- Two of these flank each anti-tip roller behind a vehicle's drive wheels and join it to the swing arm. Four are needed a year.
- Datum: x forward from the drive axle, z up from the ground; mm.
- Roller: 80 diameter on an M8 screw at x -202, z 69. The plates' inner faces are 30 apart.
- Arm: a 4 mm horizontal plate, z 260 to 264, whose rear end is at x -105. Its own ribs start at x 35 and must stay clear.
- On one plate of each pair a spring tab, from about x -161 to -99, is attached at z 216. The spring pushes it down with up to 400 N, on a line 21 mm out from the plate's face.
- Tipping back, a roller takes up to 630 N upward and 190 N sideways, shared by its two plates.
- Outdoors, on grass and paving.

Sideways scrub matters more than weight here. Upward, each plate takes 315 N in its own plane, where a leg 30 to 39 mm wide is stiff. Sideways, 95 N at about 170 mm gives 16 N m on a section of 39 x 4 mm, or roughly 155 MPa, to which the upward load adds less than 50. On the tab's plate the spring, 23 mm from the plate's middle, adds 9 N m, or nearly 90 MPa. In all that is just under 300 MPa. 4 mm S355, which yields at 355, bears it, but a knock about 30% harder starts to bend that plate.

The plate is flat, so laser cutting makes the whole shape and one outline serves all four places.

A slot 4.2 mm high slips over the arm's tail and sets the plate's height and reach before it is joined. Metal then lies both above and below the tail, so the joint doesn't hang on one seam. Above the arm the plate runs forward to x 25 as a rib, 22 mm high at the rear and tapering to 6 mm. It stops 10 mm short of the arm's own ribs. A 9 mm hole takes the roller's screw.

The part in build123d (millimetres):

```python
"""Anti-tip plate, drawn flat: X is forward from the drive axle, Y is up from the ground. Its slot slips over the arm's tail."""

from build123d import *

CLEAR = {3: 3.4, 4: 4.5, 5: 5.5, 6: 6.6, 8: 9}  # ISO 273 clearance holes
PLATE = 4
TYRE_D = 350
AXLE_Z = TYRE_D / 2
CASE_TOP = 85
SADDLE_Z = AXLE_Z + CASE_TOP
SADDLE_REAR = -105
ROLLER_X = -202
ROLLER_Z = 69


def outline(points, plane=Plane.XY):
    """A closed sketch through (u, v) or (u, v, corner radius)."""
    with BuildSketch(plane) as sketch:
        with BuildLine():
            Polyline(*[p[:2] for p in points], close=True)
        make_face()
        for p in points:
            if len(p) > 2:
                fillet(sketch.vertices().sort_by_distance((*p[:2], 0))[0], p[2])
    return sketch.sketch


def disc(d, z0, z1, at=((0, 0),), plane=Plane.XY, mode=Mode.ADD):
    """Cylinders from z0 to z1 along the plane's normal."""
    with Locations(*[plane.location * Pos(u, v, (z0 + z1) / 2) for u, v in at]):
        Cylinder(d / 2, abs(z1 - z0), mode=mode)


def bore(d, z0, z1, at=((0, 0),), plane=Plane.XY):
    disc(d, z0, z1, at, plane, Mode.SUBTRACT)


def through(d, at=((0, 0),), plane=Plane.XY):
    bore(d, -1500, 1500, at, plane)


top, under = SADDLE_Z + PLATE, SADDLE_Z - 0.2
with BuildPart() as part:
    extrude(outline([(25, top), (25, top + 6), (-60, top + 22, 30), (-120, top + 22, 15), (-128, 235, 40), (ROLLER_X - 21, ROLLER_Z - 5, 14), (ROLLER_X + 5, ROLLER_Z - 21, 14),
                     (-105, 195, 40), (-70, 238, 10), (-70, under), (SADDLE_REAR, under), (SADDLE_REAR, top)]), PLATE / 2, both=True)
    through(CLEAR[8], [(ROLLER_X, ROLLER_Z)])

result = part.part
```
